When a balance adjusts itself, a 200 g steel ring is lowered onto the weighing carrier. This part receives it, always in the same place, and must not touch it at other times.

It goes on a smooth upright sleeve, 9.95 mm in diameter, against a shoulder 13 mm wide; heights start at that shoulder. The sleeve continues to 15. The ring has a 19 mm bore and an outside diameter of 64.5 mm. Parked, its underside is at 4; set down, it should lie at 2. It may arrive up to 1.5 mm off centre. The lifting fork passes on both sides, leaving a slot 31 mm wide.

A clamp screw stands 12 mm behind the axis, with its head 0.65 mm below the shoulder. It is tightened before this part goes on. The carrier hangs on leaves 0.1 to 0.2 mm thick, so fitting may not twist it. 3,000 a year.

The ring needs a flat to lie on and a cone to find its centre, and one turned brass piece gives both. Brass is non-magnetic, which matters on a part that is weighed.

The flange is 28 mm across and 2 mm thick, so its top sets the ring's height. It clears the fork by 1.5 mm on each side, and supports the ring from its bore out to a radius of 14 mm.

Inside it a 45-degree cone rises 3 mm, from 18.6 mm across to 12.6. At the parked ring's underside it is 2.2 mm smaller in radius than the bore, so a ring 1.5 mm off centre is still caught. Seated, the ring has 0.2 mm of play all round. Parked, it is more than 1.5 mm clear of the cone when centred, and still 0.5 mm when 1.5 mm off centre.

The plain 10 mm bore slips over the sleeve and is bonded. A thread would have put torque through the thin leaves. The flange covers the clamp screw, hence its place late in the assembly.

The part in FreeCAD (millimetres):

```python
"""Weight seat. Bonded onto the sleeve once the clamp screw is tight, so that no torque passes the thin leaves. Its cone centres the ring.
The sleeve's shoulder, from which the brief counts heights, is at z = 68 here."""

import FreeCAD as App
import Part
from FreeCAD import Vector

SLEEVE_D = 10
WEIGHT_BORE = 19
WEIGHT_Z = 72
WEIGHT_DROP = 2


def turned(*points):
    """A piece of revolution about Z from the (radius, z) corners of its section."""
    corners = [Vector(r, 0, z) for r, z in points]
    section = Part.Face(Part.makePolygon(corners + corners[:1]))
    return section.revolve(Vector(0, 0, 0), Vector(0, 0, 1), 360)


SEAT_Z = WEIGHT_Z - WEIGHT_DROP - 2

r, top, hub = SLEEVE_D / 2, WEIGHT_Z - WEIGHT_DROP, WEIGHT_BORE / 2 - 0.2

result = turned((r, SEAT_Z), (14, SEAT_Z), (14, top), (hub, top), (hub - 3, top + 3), (r, top + 3))
Part.show(result)
```
